- Fixed inside a locker door; a latch's pawl hooks into it and holds the door shut.
- Datum: the door's outer face and the middle height of the latch's slot.
- Seat: a flat frame in the door, 6.5 behind the outer face, with M4 threads 15 and 29 above the middle.
- The latch has a slot 22.5 wide and 6 high, whose mouth is 22 behind the outer face.
- The pawl is 5 wide. Its hook lies from 27 to 38.7 behind the outer face and pulls inward.
- Load: 140 N in service; it must bear three times that.
- The door's height may be off by 1.5.
- Wet hands and rain; 250 a year.

An angle of 3 mm stainless 304 does the whole job: one leg on the door's frame, the other as a tongue into the latch. It is laser cut, folded once and tumbled, as people's hands pass close to it.

The foot sets the thickness. With the striker set to one end, the pull acts 16.5 from the nearer screw, whose 9 mm washer clamps the foot from 12 on. The slot leaves 19.5 of the 24 mm width: 420 N x 12 / 29.3 mm³ = 172 MPa, against 304's yield of about 230. At 2 mm it would be 388, and the foot would bend.

The tongue narrows to 16, so it enters the 22.5 slot with room on both sides. A window 9 wide takes the pawl, and its end lies 39 behind the door's face, just past the hook. The bar beyond it is 5 deep.

The screw holes are slots 7.5 long, so the fitter can set the striker to the latch's height.

The model, in FreeCAD:

```python
"""Striker. x runs from the door's hinged edge, y up from the middle of the latch's slot, z outward from the door's outer face."""

import math
import FreeCAD as App
import Part
from FreeCAD import Vector

DOOR_T = 1.5
RIB_T = 5
STRIKER_U = 338
STRIKER_T = 3
STRIKER_SCREWS = (15, 29)
SIDES = (-1, 1)
Y = Vector(0, 1, 0)
Z = Vector(0, 0, 1)


def slab(low, high, r, axis):
    """A box between two opposite corners, its edges along the axis rounded by r."""
    size = high - low
    box = Part.makeBox(size.x, size.y, size.z, low)
    edges = [e for e in box.Edges if abs((e.Vertexes[1].Point - e.Vertexes[0].Point).dot(axis)) > 1e-6]
    return box.makeFillet(r, edges)


RIB_W = -DOOR_T - RIB_T  # the rib's inner face

half = STRIKER_T / 2
x0 = STRIKER_U - 12
r_out = 2 * STRIKER_T
r_in = r_out - STRIKER_T
bend = Vector(x0, r_out - half, RIB_W - r_out)  # the centre of both bend radii
diagonal = Vector(0, -math.sqrt(0.5), math.sqrt(0.5))

# the folded sheet's section, at its low x end
a = Vector(x0, 38, RIB_W)
b = Vector(x0, bend.y, RIB_W)
c = Vector(x0, -half, bend.z)
d = Vector(x0, -half, -44)
e = Vector(x0, half, -44)
f = Vector(x0, half, bend.z)
g = Vector(x0, bend.y, RIB_W - STRIKER_T)
h = Vector(x0, 38, RIB_W - STRIKER_T)
section = Part.Wire([
    Part.LineSegment(a, b).toShape(),
    Part.Arc(b, bend + diagonal * r_out, c).toShape(),
    Part.LineSegment(c, d).toShape(),
    Part.LineSegment(d, e).toShape(),
    Part.LineSegment(e, f).toShape(),
    Part.Arc(f, bend + diagonal * r_in, g).toShape(),
    Part.LineSegment(g, h).toShape(),
    Part.LineSegment(h, a).toShape(),
])
striker = Part.Face(section).extrude(Vector(24, 0, 0))

cuts = []
for side in SIDES:
    u = STRIKER_U + side * 14
    cuts.append(slab(Vector(u - 6, -STRIKER_T, -58), Vector(u + 6, STRIKER_T, -18), 2, Y))
cuts.append(slab(Vector(STRIKER_U - 4.5, -STRIKER_T, -39), Vector(STRIKER_U + 4.5, STRIKER_T, -25), 1, Y))
for v in STRIKER_SCREWS:
    cuts.append(slab(Vector(STRIKER_U - 2.25, v - 3.75, RIB_W - STRIKER_T), Vector(STRIKER_U + 2.25, v + 3.75, RIB_W), 2, Z))
for tool in cuts:
    striker = striker.cut(tool)

result = striker
Part.show(result)
```
